A female Luer hub has to be screwed down and held on a syringe tip. Your part is the ring round the tip's cone that carries the lock thread.

Measure from the tip's shoulder, z = 0, where the ring sits. The tip is brass, 10.5 mm outside. A spigot 8.8 mm in diameter rises to z = 2.5. From there the cone runs from 4.4 mm down to 3.93 mm at z = 10.3, and it must stand at least 2.1 mm past your ring.

The hub's two lugs need an internal right-hand thread: root 8.0 ± 0.1 mm, crest 7.0 ± 0.2 mm, two starts, 5 mm lead, 25° flanks.

The ring passes 0.12 N m of twist and 110 N of pull into the tip. It is washed with water and ethanol and steamed at 134 °C. Make 6,000 a year, one per syringe.

As a separate ring, the collar has an open bore, and a plain threading bar can run right through it. It is turned from brass C360, which cuts cleanly and solders to the brass tip. Seat, bore and thread come from one chucking, so they share an axis.

The seat is 8.9 mm in diameter, 0.05 mm a side over the spigot for solder, and 2.7 mm deep so that the ring lands on the shoulder first. About 2.2 mm of lap gives 61 mm². The pull is then 110/61 = 1.8 MPa, and the twist 120/4.4/61 = 0.45 MPa.

The outside matches the tip at 10.5 mm. That leaves 1.25 mm of wall behind the thread root and 0.8 mm round the seat. At 8 mm long, the collar lets the cone stand 2.3 mm clear. A 0.6 mm chamfer at the mouth leads the lugs in.

The part in build123d (millimetres):

```python
"""Lock collar."""

from math import radians, tan
from build123d import *

FITTING_D = 10.5
FITTING_BEVEL = 0.5
SPIGOT_D = 8.8
SPIGOT_L = 2.5
COLLAR_L = 8
SOLDER_GAP = 0.05  # a side
SEAT_D = SPIGOT_D + 2 * SOLDER_GAP
SEAT_DEPTH = SPIGOT_L + 0.2
SEAT_EDGE = 0.1
THREAD_ROOT_D = 8  # Luer lock thread, right hand, ISO 80369-7
THREAD_CREST_D = 7
THREAD_PITCH = 2.5
THREAD_STARTS = 2
THREAD_LEAD = THREAD_PITCH * THREAD_STARTS
THREAD_FLANK = 25
THREAD_ROOT_W = 1.6
LEAD_IN = 0.6


def half_section(rows):
    """A closed outline about Z through rows (r, z), or (r, z, radius) at a rounded corner."""
    with BuildSketch() as section:
        Polygon(*[row[:2] for row in rows], align=None)
        for r, z, radius in (row for row in rows if len(row) == 3):
            fillet(section.vertices().sort_by_distance((r, z, 0))[0], radius)
    return Plane.XZ * section.sketch.face()


outer, seat, crest, root = FITTING_D / 2, SEAT_D / 2, THREAD_CREST_D / 2, THREAD_ROOT_D / 2
flank = LEAD_IN * tan(radians(THREAD_FLANK))
with BuildPart() as groove:
    with BuildLine():
        Helix(THREAD_LEAD, THREAD_LEAD, root)
    with BuildSketch(Plane.XZ):
        Polygon((root, -THREAD_ROOT_W / 2), (root, THREAD_ROOT_W / 2),
                (root - LEAD_IN, THREAD_ROOT_W / 2 + flank), (root - LEAD_IN, -THREAD_ROOT_W / 2 - flank), align=None)
    sweep(is_frenet=True)
with BuildPart() as collar:
    revolve(half_section([(seat + SEAT_EDGE, 0), (outer - FITTING_BEVEL, 0), (outer, FITTING_BEVEL), (outer, COLLAR_L - FITTING_BEVEL),
                          (outer - FITTING_BEVEL, COLLAR_L), (crest + LEAD_IN, COLLAR_L), (crest, COLLAR_L - LEAD_IN),
                          (crest, SEAT_DEPTH), (seat, SEAT_DEPTH), (seat, SEAT_EDGE)]), Axis.Z)
    for step in range(-1, 4):
        with Locations((0, 0, step * THREAD_PITCH)):
            add(groove.part, mode=Mode.SUBTRACT)

result = collar.part
```
